A rubber wiper at the end of a guide block needs a stiff backing that is bonded into it and lies flat on a plastic cap. Positions are (sideways from the rail's centre, above the bed), in mm.

- Rubber outline: 46.2 wide, from 10 to 31.3 high. It should cover the backing's edges.
- Rail head passing through: 23 wide, top at 18, flanks narrowing downward. The wiper needs 2 of free rubber round it.
- Two M3 screws at (±19, 22.5), heads 5.7 wide, clamp the backing with about 500 N each.
- Two pips on the cap, 2 wide, at (±10, 25), centre it.
- An M6 grease nipple enters at (0, 26); its hexagon, 8 across flats, bears on the backing.
- Oil mist and grease.
- Yearly need: 200,000.

A flat part with a few holes at 200,000 a year is a stamping: DC01 sheet, 0.91 mm thick, pierced and blanked. Steel spreads the clamping force of the screws and the nipple, which rubber alone would let creep away. Phosphating gives the rubber a key.

The outline stays 0.9 mm inside the rubber's, so the edges are covered. The opening keeps 2 mm from the rail's head and follows its narrowing flanks.

The 2.1 mm holes fit the pips closely and do the centring. The screw holes, 3.4 mm, and the port hole, 6.6 mm, have clearance, so they don't fight the pips.

The narrowest web, above the port hole, is 1.1 mm, still wider than the sheet is thick, so it can be pierced cleanly. The two lower corners beside the rail are rounded to 0.6 mm.

CAD program (CadQuery, mm):

```python
"""Seal plate."""

import cadquery as cq

RAIL_W = 23
RAIL_H = 18
WAIST_W = 14.4
WAIST_Z = 9.2
HEAD_Z, HEAD_CHAMFER = 15.7, 1.2
SCREW_Y, SCREW_Z = 19, 22.5
SCREW_HOLE = 3.4
CAP_R = 1.5
CORNER_R = 0.6
PIP_Y = 10
PIP_Z = 25
PIP_HOLE = 2.1
PORT_Z = 26
PORT_HOLE = 6.6
SHEET_T = 0.91
SEAL_W = 46.2
SEAL_TOP = 31.3
SEAL_BOTTOM = 10
PLATE_RIM, PLATE_GAP = 0.9, 2  # rubber round the plate; plate to the rail
SCREWS = [(side * SCREW_Y, SCREW_Z) for side in (1, -1)]
PIPS = [(side * PIP_Y, PIP_Z) for side in (1, -1)]


def head(gap, bottom):
    """The rail's head grown by gap, its flanks carried down to bottom."""
    slope = cq.Vector(RAIL_W / 2 - WAIST_W / 2, HEAD_Z - WAIST_Z).normalized()
    side, top = RAIL_W / 2 + gap, RAIL_H + gap
    foot = WAIST_W / 2 + (gap + (bottom - WAIST_Z) * slope.x) / slope.y
    shoulder = bottom + (side - foot) * slope.y / slope.x
    half = [(foot, bottom), (side, shoulder), (side, top)]
    return (
        cq.Workplane("XY")
        .polyline(half + [(-y, z) for y, z in reversed(half)])
        .close()
        .extrude(SHEET_T)
        .edges("|Z").edges(">>Y[1]").fillet(gap)
        .edges("|Z").edges(">Y").fillet(gap + HEAD_CHAMFER)
    )


plate = (
    cq.Workplane("XY")
    .center(0, (SEAL_BOTTOM + SEAL_TOP) / 2)
    .rect(SEAL_W - 2 * PLATE_RIM, SEAL_TOP - SEAL_BOTTOM - 2 * PLATE_RIM)
    .extrude(SHEET_T)
    .edges("|Z").fillet(CAP_R - PLATE_RIM)
    .cut(head(PLATE_GAP, SEAL_BOTTOM))
)

# the two corners where the rail's opening meets the bottom edge
plate = plate.edges("|Z").edges("<Y").edges(">>X[1] or >>X[2]").fillet(CORNER_R)

result = (
    plate.faces(">Z").workplane(origin=(0, 0, 0))
    .pushPoints(SCREWS).hole(SCREW_HOLE)
    .pushPoints(PIPS).hole(PIP_HOLE)
    .pushPoints([(0, PORT_Z)]).hole(PORT_HOLE)
)
```
